This shield closes the drive end of a small IP55 motor, carries its front bearing and holds the whole motor, about 10 kg, on the driven machine.

Datum: the mounting face, z towards the motor.
- Machine side, IEC 80 small flange: 120 mm face, 80 x 3 mm spigot, four M6 on a 100 mm circle at 45 degrees. The bolts reach 9 mm in.
- Motor frame: joint face at z = 34, with a 130 mm recess 3.5 mm deep. Four M5 screws on a 148 mm circle, at 0, 90, 180 and 270 degrees.
- Bearing: 20 x 47 x 14, from z = 13 to 27, pushed forwards with 90 N. It arrives already pressed on the shaft.
- Shaft seal: 20 x 35 x 7, fitted from the front.
- The rotor runs with a 0.3 mm air gap.

Yearly need: 6,000.

The air gap rules this piece. Both spigots, the bearing seat and the seal seat must share one axis, so they are turned on a die-cast A380 blank with 0.5 mm of stock. The frame spigot is 129.96 mm, which can shift by only 0.02 mm in its recess.

The 47 mm bearing seat opens to the rear and ends in a shoulder at z = 13, which takes the 90 N. The bearing comes in on the shaft, so the seat is a sliding fit with a lead-in. The 35 mm seal seat opens to the front and stops at z = 8.5. The two seats end 4.5 mm apart, but a recess 2 mm deep, which clears the bearing's inner ring, leaves a web of 2.5 mm between them.

The M6 threads are 11.5 mm deep in bosses closed behind by 2 mm of metal, so no water follows the bolts inwards. A rib runs from each boss to the outer skirt. The disc between is 3.5 mm thick, and a groove in front, round the seal's boss, keeps the metal there from piling up. Four lugs 8.5 mm thick take the frame screws.

The model, in FreeCAD:

```python
"""Flange shield."""

import FreeCAD as App
import Part
from FreeCAD import Vector
from math import cos, radians, sin, tan

MOTOR = 238
FRAME = 272
STOCK = 0.5
DRAFT = 1.5
QUARTERS, DIAGONALS = (0, 90, 180, 270), (45, 135, 225, 315)
Z = Vector(0, 0, 1)


def polar(r, angle):
    return Vector(r * cos(radians(angle)), r * sin(radians(angle)), 0)


PLAY = 0.02
BEARINGS = {6204: (20, 47, 14)}
SEAT = {number: outside / 2 for number, (_, outside, _) in BEARINGS.items()}
LEAD_L = 1
LEAD_ANGLE = 30
LEAD = LEAD_L * tan(radians(LEAD_ANGLE))
PITCHES = {3: 0.5, 4: 0.7, 5: 0.8, 6: 1, 8: 1.25, 10: 1.5, 14: 1.5, 20: 1.5}
CLEAR = {3: 3.4, 4: 4.5, 5: 5.5, 6: 6.6, 8: 8.4, 10: 11}
FRONT_SEAT = 13
B14_THREAD = (6, 11.5)
B14_R, B14_SPIGOT, B14_H, B14_SCREWS = 60, 40, 3, [polar(50, a) for a in DIAGONALS]  # IEC 80 B14
SHIELD_L = FRAME - MOTOR
SHIELD_R = 69.5
LIP_R = 65
LIP_H = 3
LUG_R = 79
LUG_W = 9
LUG_T = 8.5
TIE_R = 74
TIES = [polar(TIE_R, a) for a in (90, 0, 180, 270)]
SEAL_R = 17.5
FRONT_SEAL = 8.5


def closed_wire(points, radii):
    """A closed wire through the points, each corner rounded to its radius."""
    corners = []
    for before, p, after, r in zip(points[-1:] + points[:-1], points, points[1:] + points[:1], radii):
        if r:
            u, v = (before - p).normalize(), (after - p).normalize()
            half = u.getAngle(v) / 2
            middle = p + (u + v).normalize() * (r / sin(half) - r)
            corners.append((p + u * (r / tan(half)), middle, p + v * (r / tan(half))))
        else:
            corners.append((p,))
    edges = []
    for corner, following in zip(corners, corners[1:] + corners[:1]):
        if len(corner) == 3:
            edges.append(Part.Arc(*corner).toShape())
        edges.append(Part.LineSegment(corner[-1], following[0]).toShape())
    return Part.Wire(edges)


def turned(outline, radii=None):
    """A closed outline of (radius, z), revolved."""
    wire = closed_wire([Vector(r, 0, z) for r, z in outline], radii or [0] * len(outline))
    return Part.Face(wire).revolve(Vector(0, 0, 0), Z, 360)


def rod(r, z0, z1, taper=0):
    """A round from z0 to z1 that narrows by the taper."""
    return turned([(0, z0), (r, z0), (r - abs(z1 - z0) * tan(radians(taper)), z1), (0, z1)])


def drafted(x0, x1, y0, y1, z0, z1, corner=0):
    """A rectangle drawn from z0 to z1, narrowing by the draft."""
    wires = []
    for z, d in ((z0, 0), (z1, abs(z1 - z0) * tan(radians(DRAFT)))):
        points = [Vector(x0 + d, y0 + d, z), Vector(x1 - d, y0 + d, z),
                  Vector(x1 - d, y1 - d, z), Vector(x0 + d, y1 - d, z)]
        wires.append(closed_wire(points, [corner - d if corner else 0] * 4))
    return Part.makeLoft(wires, True, True)


def drilled(d, depth):
    """A hole down from z = 0, with the drill's point."""
    tip = -depth - (d / 2 - 0.2) * tan(radians(20))
    return turned([(0, 1), (d / 2, 1), (d / 2, -depth), (0.2, tip), (0, tip)])


def pilot(size, depth):
    """Diameter and depth of the hole under a thread."""
    return round(size - PITCHES[size] + 0.01, 1), depth + 1.6 * PITCHES[size]


def tapped(size, depth):
    return drilled(*pilot(size, depth)).fuse(rod(size / 2, 1, -depth)).removeSplitter()


def mouth(r, z, way):
    """The outline of a seat's lead-in at z; the seat goes on that way."""
    return [(r + LEAD, z), (r, z + way * LEAD_L)]


def from_front(p):
    return App.Placement(p, App.Rotation(Vector(1, 0, 0), 180))


def shield_lugs(z0, z1):
    lug = drafted(66, LUG_R, -LUG_W, LUG_W, z0, z1, 1.5)
    return [lug.rotated(Vector(0, 0, 0), Z, angle) for angle in QUARTERS]


FRONT_BOSS = FRONT_SEAT + BEARINGS[6204][2]
FRONT_BORES = [[*mouth(SEAT[6204], FRONT_BOSS, -1), (SEAT[6204], FRONT_SEAT), (14, FRONT_SEAT)],
               [*mouth(SEAL_R, -B14_H, 1), (SEAL_R, FRONT_SEAL), (14, FRONT_SEAL)]]  # bearing and seal, each from its mouth


def flange_shield_casting():
    joint, end, nose = SHIELD_L + STOCK, SHIELD_L + LIP_H + STOCK, -B14_H - STOCK
    section = [(17.2, nose), (21, nose), (21.4, 8), (24, 8), (27.5, nose), (B14_SPIGOT + 0.4, nose), (B14_SPIGOT + 0.6, -STOCK),
               (B14_R - 0.2, -STOCK), (B14_R, 4.5), (68, 4.5), (68.7, 25), (SHIELD_R - 0.2, 26), (SHIELD_R, joint), (LIP_R + 0.6, joint),
               (LIP_R + 0.4, end), (62.5, end), (62, 8.5), (55.5, 8.5), (55, 3.5), (38, 3.5), (35, 0.5), (30.5, 0.5), (27.2, 11),
               (26.7, FRONT_BOSS), (23.2, FRONT_BOSS), (22.9, FRONT_SEAT + STOCK), (20.8, FRONT_SEAT + STOCK),
               (20.6, FRONT_SEAT - 2), (14.5, FRONT_SEAT - 2), (14.7, FRONT_SEAL - STOCK), (16.9, FRONT_SEAL - STOCK)]
    body = turned(section, [1.5 if r in (68, 62, 55.5, 55, 30.5) else 0 for r, _ in section])
    body = body.multiFuse(shield_lugs(joint, SHIELD_L - LUG_T)).removeSplitter()
    pad = drafted(50, 64, -2, 2, 5, 15).fuse(rod(6.5, 2, 16, 2).translated(Vector(50, 0, 0)))
    body = body.multiFuse([pad.rotated(Vector(0, 0, 0), Z, angle) for angle in DIAGONALS]).removeSplitter()
    return body.cut([rod(2.3, -1, 12, DRAFT).translated(p) for p in B14_SCREWS])


end, spigot, lip = SHIELD_L + LIP_H, B14_SPIGOT - PLAY / 2, LIP_R - PLAY
shield = flange_shield_casting()
shield = shield.common(turned([(spigot - 0.5, -B14_H), (spigot, 0.5 - B14_H), (spigot, 0), (90, 0), (90, SHIELD_L), (lip, SHIELD_L),
                               (lip, end - 0.5), (lip - 0.5, end), (SEAT[6204] + LEAD, end),
                               *FRONT_BORES[0], *reversed(FRONT_BORES[1])]))
shield = shield.cut([tapped(*B14_THREAD).transformed(from_front(p).toMatrix()) for p in B14_SCREWS])
shield = shield.cut([Part.makeCylinder(CLEAR[5] / 2, SHIELD_L + 2, p - Z) for p in TIES])

result = shield.removeSplitter()
Part.show(result)
```
